Four pluggable network modules sit side by side on a circuit board and need a shielding cover over their top, outer sides and rear. Count from the middle of the board's front edge, on its top face, with x to the rear. The ports start at x = -5; each is 14 mm wide, at a pitch of 14.25, and its ceiling is at 9.45. The cover may reach x = 44 and a height of 10.4. Plated holes of 1.05 mm lie at x = 5, 19, 27 and 35 on the lines y = ±28.5, and at x = 43.675, 5.3 mm to each side of every port's middle. Three partitions, 0.25 thick, stand at y = 0 and ±14.25. Each sends five tabs, 2.4 wide, up through the cover at x = 1.95, 11.05, 20.15, 29.25 and 38.35. Cooling air must reach the modules, which carry 25 Gb/s signals. The board is 1.57 thick and already soldered. We need 100,000 a year.

The cover has to shield, let air through and fix itself to a finished board. I make roof, sides and back from one blank of 0.25 mm quarter-hard stainless 304 in a progressive die, so only the rear corners are seams. The sides end 0.25 short of the back wall, which folds down behind them.

Sixteen tails enter the plated holes: four on each side and eight at the back. Each is two beams of 0.32 round a long eye. At 1.16 wide and 0.25 thick its diagonal is 1.19, so in a hole of 1.05 each beam gives 0.07 and grips without solder.

The roof has 15 slots of 2.7 x 0.35, which leave the partitions' tabs 0.15 at each end and 0.05 at each face. Thirty-six vents of 1.5 mm let air in. That is about a fifteenth of the 23 mm wavelength at 13 GHz, the main frequency of a 25 Gb/s signal, so they leak little.

Left open, each rear corner would be a slot about 9.5 mm high and 0.56 wide, close to the half wavelength of 11.5 at which a slot radiates freely. So the back wall has a flap at each end, 9.2 high like the side wall's flat part, bent forward round the outside of the side wall. It overlaps the side wall by 2 mm and is laser-welded to it in spots at most 1.5 mm apart. The hole that stays above each flap is about 1 mm across, less than a vent.

CAD program (FreeCAD, mm):

```python
"""Cage shell."""

import FreeCAD as App
import Part
from FreeCAD import Vector

PORTS, PORT_PITCH, PORT_H, CAGE_L, CAGE_T = 4, 14.25, 8.95, 48.8, 0.25
MOUTH = -5
FLOOR_Z = 0.25
CAGE_END, CAGE_Y = MOUTH + CAGE_L, (PORTS * PORT_PITCH + CAGE_T) / 2
SEAT_Z = FLOOR_Z + CAGE_T
ROOF_Z = SEAT_Z + PORT_H
CAGE_TOP = ROOF_Z + CAGE_T
PORT_Y = [(k - (PORTS - 1) / 2) * PORT_PITCH for k in range(PORTS)]
DIVIDER_Y = [y + PORT_PITCH / 2 for y in PORT_Y[:-1]]
WALL_Y, BACK_X, SIDE_END = CAGE_Y - CAGE_T / 2, CAGE_END - CAGE_T / 2, CAGE_END - 2 * CAGE_T
VENT_D, VENT_X, VENT_STEP, VENT_ROWS, VENT_OFF = 1.5, 15.6, 4.55, 6, 4
VENTS = [(VENT_X + k * VENT_STEP, y + off) for y in PORT_Y for k in range(VENT_ROWS) for off in ((-VENT_OFF, VENT_OFF) if k % 2 else (0,))]
TAB_X = [VENT_X + k * VENT_STEP for k in (-3, -1, 1, 3, 5)]  # every second one is folded over the roof
SLOT_L = 2.7
SLOT_W = 0.35
TAIL_X = [5, 19, 27, 35]
EYE_BEAM = 0.32
EYE_WIDTHS = [(0.32, 0.4), (0.32, 0), (0.52, -0.6), (0.52, -1), (0.32, -1.5), (0.32, -1.9)]  # width, z
TAIL_WIDTHS = [*[(width + 2 * EYE_BEAM, z) for width, z in EYE_WIDTHS[1:]], (0.4, -2.6)]
EYE, TAIL = [[(side * width / 2, z) for side in (-1, 1) for width, z in widths[::-side]] for widths in (EYE_WIDTHS, TAIL_WIDTHS)]
BACK_TAIL_Y = [y + off for y in PORT_Y for off in (-5.3, 5.3)]
BACK_Y = CAGE_Y - 3 * CAGE_T
FLAP_L, FLAP_H = 2, CAGE_TOP - 2 * CAGE_T  # overlap on the side walls, and the height of their flat part
X, Y, Z = Vector(1, 0, 0), Vector(0, 1, 0), Vector(0, 0, 1)


def block(x0, x1, half_width, height):
    """A block that stands on z = 0, from x0 to x1."""
    return Part.makeBox(x1 - x0, 2 * half_width, height, Vector(x0, -half_width, 0))


def rounded(solid, radius, axis, *sides):
    """The block with its edges along the axis rounded, on the given sides of its centre."""
    centre = solid.CenterOfMass
    edges = [
        edge for edge in solid.Edges
        if abs(edge.tangentAt(edge.FirstParameter).dot(axis)) > 0.5
        and all((edge.CenterOfMass - centre).dot(side) > 0 for side in sides)
    ]
    return solid.makeFillet(radius, edges)


def pins(outline):
    """The outline at each place along the walls, as thick as the sheet."""
    wire = Part.makePolygon([Vector(x, -CAGE_T / 2, z) for x, z in outline + outline[:1]])
    side_pin = Part.Face(wire).extrude(Vector(0, CAGE_T, 0))
    back_pin = side_pin.rotated(Vector(0, 0, 0), Z, 90)
    return [
        *[side_pin.translated(Vector(x, y, 0)) for y in (WALL_Y, -WALL_Y) for x in TAIL_X],
        *[back_pin.translated(Vector(BACK_X, y, 0)) for y in BACK_TAIL_Y],
    ]


# Roof and side walls
shell = rounded(block(MOUTH, SIDE_END, CAGE_Y, CAGE_TOP), 2 * CAGE_T, X, Z).cut(
    rounded(block(MOUTH, SIDE_END, CAGE_Y - CAGE_T, ROOF_Z), CAGE_T, X, Z)
)

# Back wall, bent down from the roof
back = rounded(block(SIDE_END - 1, CAGE_END, BACK_Y, CAGE_TOP), 2 * CAGE_T, Y, X, Z).cut(
    rounded(block(SIDE_END - 1, CAGE_END - CAGE_T, BACK_Y, ROOF_Z), CAGE_T, Y, X, Z)
)
shell = shell.fuse(back).removeSplitter()

# Flaps at the back wall's ends, bent forward round the side walls and laser-welded to them
flaps = rounded(block(SIDE_END - FLAP_L, CAGE_END, CAGE_Y + CAGE_T, FLAP_H), 2 * CAGE_T, Z, X).cut(
    rounded(block(SIDE_END - FLAP_L, CAGE_END - CAGE_T, CAGE_Y, FLAP_H), CAGE_T, Z, X)
)
shell = shell.fuse(flaps).removeSplitter()

# Pointed tails, drawn free; only their beams meet the board's plated holes, and give 0.07 each
shell = shell.fuse(pins(TAIL)).removeSplitter().cut(pins(EYE))

# Vents and tab slots in the roof
vents = [Part.makeCylinder(VENT_D / 2, CAGE_T, Vector(x, y, ROOF_Z)) for x, y in VENTS]
slots = [
    Part.makeBox(SLOT_L, SLOT_W, CAGE_T, Vector(x - SLOT_L / 2, y - SLOT_W / 2, ROOF_Z))
    for x in TAB_X for y in DIVIDER_Y
]

result = shell.cut(vents + slots).removeSplitter()
Part.show(result)
```
